- Closes the encoder's room at the rear of a servo motor, to IP55, and carries the cable's outlet.
- Datum: the brake housing's rear face, on the axis; y is up.
- Housing face: 59 mm wide, corners cut back 12 mm so that a key reaches the motor's mounting screws. M2.5 threads at (±26, ±14).
- Gasket: 1 mm thick, 3 mm wide at the sides. It must be squeezed to 0.8 mm and no further.
- Inside: encoder 49 mm across up to 28 mm, plugs included; two thin wires beside it at y = ±0.6, out to x = -25.6 and up to 31 mm; other wiring near the axis up to 36.7 mm.
- A 6.3 mm cable leaves upward at 31.5 mm, through a rubber grommet with an 8.2 mm stem. A bonded cap, 28 x 18.9 mm, presses on it and has two pegs, 2.34 mm across and 2 mm long, at x = ±8.
- The motor may reach 59 mm behind the datum, screw heads included.
- Up to 110 °C at the housing; an electrical enclosure.
- 20,000 a year.

A deep box with a sealed rim and a side outlet suits injection moulding, with one slide for the top. PBT with 30% glass, grade V0, stands the heat and resists flame.

Walls are 2.5 mm. The roof is 4 mm, from y = 28 to 32, because the cap's peg holes go 2.3 mm deep and must not break through. It also gives the grommet's stem a longer seat.

The end wall's inside lies at 36 mm, too near for the wiring. A raised pad, 2 mm high with sloping sides, makes room in the middle without raising the screw heads.

The screws run through columns 6.2 mm across, joined to the side walls. Four ribs end in feet that stand 0.8 mm ahead of the rim. They meet the housing and stop the squeeze, but only while the screws' torque is limited, for each foot is 1.8 mm square, or 3.2 mm². At 0.4 N m an M2.5 screw pulls about 800 N. The gasket takes some 200 N of that, and the rest puts 185 MPa on the foot, where PBT stands about 120 MPa cold and only some 60 MPa at 110 °C. The foot would then crush, and the gasket after it. So the driver must be set to 0.15 N m: 300 N, which still closes the gasket and leaves about 30 MPa on the foot, half of what it stands hot. The room tapers toward the end wall, and its inside corners have radii of 1.2 to 1.3 mm, or 0.6 mm at the ribs' roots.

CAD program (build123d, mm):

```python
"""Encoder cover.

Its rim lies on z = 0, which is 0.8 behind the brake housing's rear face; z runs to the rear, away from the motor's
output end, and y is up. A station (..._AT) is a distance behind the motor's mounting face; the housing's rear face is at 116.
"""

import math
from build123d import *

SQUARE = 60
HALF = SQUARE / 2
WAIST = 18  # half the width of a face between two corner reliefs
RELIEF_R = 6
RELIEF_LEAN = 0.2  # draft of the reliefs' upright walls
EDGE_R = 0.8
DRAFT = 1
GASKET_AT = 116
COVER_AT = 116.8
COVER_HOLES = [(sx * 26, sy * 14) for sx, sy in ((1, 1), (-1, 1), (-1, -1), (1, -1))]
COVER_TOP_Y, COVER_END_AT, COVER_PAD_H = 32, 154.5, 2
RIM_L, RIM_STEP, COVER_TAPER, COVER_WALL = 3.2, 0.3, 0.45, 2.5
COVER_ROOF_Y, COLUMN_D, COLUMN_HOLE = 28, 6.2, (3.7, 2.9)
PAD_D, PAD_W, PAD_HIGH, PAD_SLOPE = 42, 57.5, 20, 20
GASKET_W = 3
CABLE_AT = 147.5
COVER_FILLET = 1.2
COVER_CORNER_R = 1.3
CAP_PEG_X, CAP_PEG_D, CAP_PEG_DEEP = 8, 2.4, 2
GROMMET_HOLE = 8.2
STOP_X, STOP_Y, STOP_T = 25, 4, 1.8  # ribs whose feet take the screws' force once the gasket is squeezed by a fifth
RIB_TAPER, RIB_FILLET = 0.35, 0.6


def level(z):
    return Plane.XY.offset(z)


def upright(y, z=0):
    """A plane that faces up at height y: its x is the piece's x, its y runs toward the output end."""
    return Plane((0, y, z), x_dir=(1, 0, 0), z_dir=(0, 1, 0))


def casing_outline(inset=0.0, top=None, corner=EDGE_R):
    """The square with its four corner reliefs, drawn in by inset; top sets the upper face apart."""
    side, waist = HALF - inset, WAIST - inset
    upper = side if top is None else top
    right = [(waist - RELIEF_LEAN, -side), (waist, -waist), (side, -waist), (side, waist), (waist, waist), (waist - RELIEF_LEAN, upper)]
    with BuildSketch() as outline:
        Polygon(*right, *[(-x, y) for x, y in reversed(right)], align=None)
        fillet([v for v in outline.vertices() if max(abs(v.X), abs(v.Y)) < waist + 0.1], RELIEF_R + inset)
        fillet([v for v in outline.vertices() if abs(v.X) > side - 0.01 or v.Y > upper - 0.01 or v.Y < 0.01 - side], corner)
    return outline.sketch


def drafted(length):
    return length * math.tan(math.radians(DRAFT))


def pad_outline(inset=0.0):
    with BuildSketch() as outline:
        Circle(PAD_D / 2 - inset)
        RectangleRounded(PAD_W - 2 * inset, PAD_HIGH - 2 * inset, 4.5 - inset)
    return outline.sketch


def stop_outline(reach):
    with BuildSketch() as outline:
        with GridLocations(STOP_X + reach, 2 * STOP_Y, 2, 2):
            Rectangle(reach - STOP_X, STOP_T)
    return outline.sketch


def room_outline(taper=0.0):
    """The cover's inside, between the columns round its screws."""
    with BuildSketch() as outline:
        add(casing_outline(RIM_STEP + COVER_WALL + taper, COVER_ROOF_Y - taper, COVER_CORNER_R))
        with Locations(*COVER_HOLES):
            Circle(COLUMN_D / 2 + taper, mode=Mode.SUBTRACT)
        fillet(outline.vertices(Select.LAST), COVER_CORNER_R)
    return outline.sketch


def rib_outline(share):
    """A rib on the +x wall, with its rounded roots, at this share of the room's length."""
    wall, draft = HALF - RIM_STEP - COVER_WALL - share * COVER_TAPER, share * RIB_TAPER
    with BuildSketch() as outline:
        with Locations((STOP_X - draft, 0)):
            Rectangle(COVER_WALL + 1, STOP_T + 2 * draft, align=(Align.MIN, Align.CENTER))
        with Locations((wall, 0)):
            Rectangle(COVER_WALL, 2 * STOP_T + 1, align=(Align.MIN, Align.CENTER))
        fillet(outline.vertices().group_by(Axis.X)[1].sort_by(Axis.Y)[1:3], RIB_FILLET)
    return outline.sketch


def cover_room():
    length = COVER_END_AT - COVER_AT - COVER_WALL
    deep = length + COVER_PAD_H
    with BuildPart() as recess:  # behind the pad
        with BuildSketch(level(length - COVER_FILLET)):
            add(pad_outline(COVER_WALL - COVER_FILLET * math.tan(math.radians(PAD_SLOPE))))
        extrude(amount=COVER_FILLET + COVER_PAD_H, taper=PAD_SLOPE)
        fillet(recess.edges().group_by(Axis.Z)[-1], COVER_FILLET)
    with BuildPart() as rib:
        loft([rib_outline(0), level(deep) * rib_outline(deep / length)], ruled=True)
    with BuildPart() as room:
        loft([room_outline(), level(length) * room_outline(COVER_TAPER)], ruled=True)
        fillet(room.edges().group_by(Axis.Z)[-1], COVER_FILLET)
        add(recess.part)
        with PolarLocations(0, 2):
            with GridLocations(0, 2 * STOP_Y, 1, 2):
                add(rib.part, mode=Mode.SUBTRACT)
    return room.part


length, cable = COVER_END_AT - COVER_AT, CABLE_AT - COVER_AT
with BuildPart() as cover:
    loft([casing_outline(0, COVER_TOP_Y), level(RIM_L) * casing_outline(drafted(RIM_L), COVER_TOP_Y)], ruled=True)
    loft([level(RIM_L) * casing_outline(RIM_STEP, COVER_TOP_Y), level(length) * casing_outline(RIM_STEP + COVER_TAPER, COVER_TOP_Y)], ruled=True)
    extrude(level(length) * pad_outline(), COVER_PAD_H, taper=PAD_SLOPE)
    add(cover_room(), mode=Mode.SUBTRACT)
    extrude(stop_outline(HALF - GASKET_W - 0.2), GASKET_AT - COVER_AT)
    with Locations(*COVER_HOLES):
        Cone(COLUMN_HOLE[0] / 2, COLUMN_HOLE[1] / 2, length, align=(Align.CENTER, Align.CENTER, Align.MIN), mode=Mode.SUBTRACT)
    with BuildSketch(upright(COVER_TOP_Y, cable)):
        Circle(GROMMET_HOLE / 2)
    extrude(amount=COVER_ROOF_Y - COVER_TOP_Y - 1, taper=DRAFT, mode=Mode.SUBTRACT)
    with Locations(upright(COVER_TOP_Y, cable)):
        with GridLocations(2 * CAP_PEG_X, 0, 2, 1):
            Hole(CAP_PEG_D / 2 + 0.05, CAP_PEG_DEEP + 0.3)

result = cover.part
```
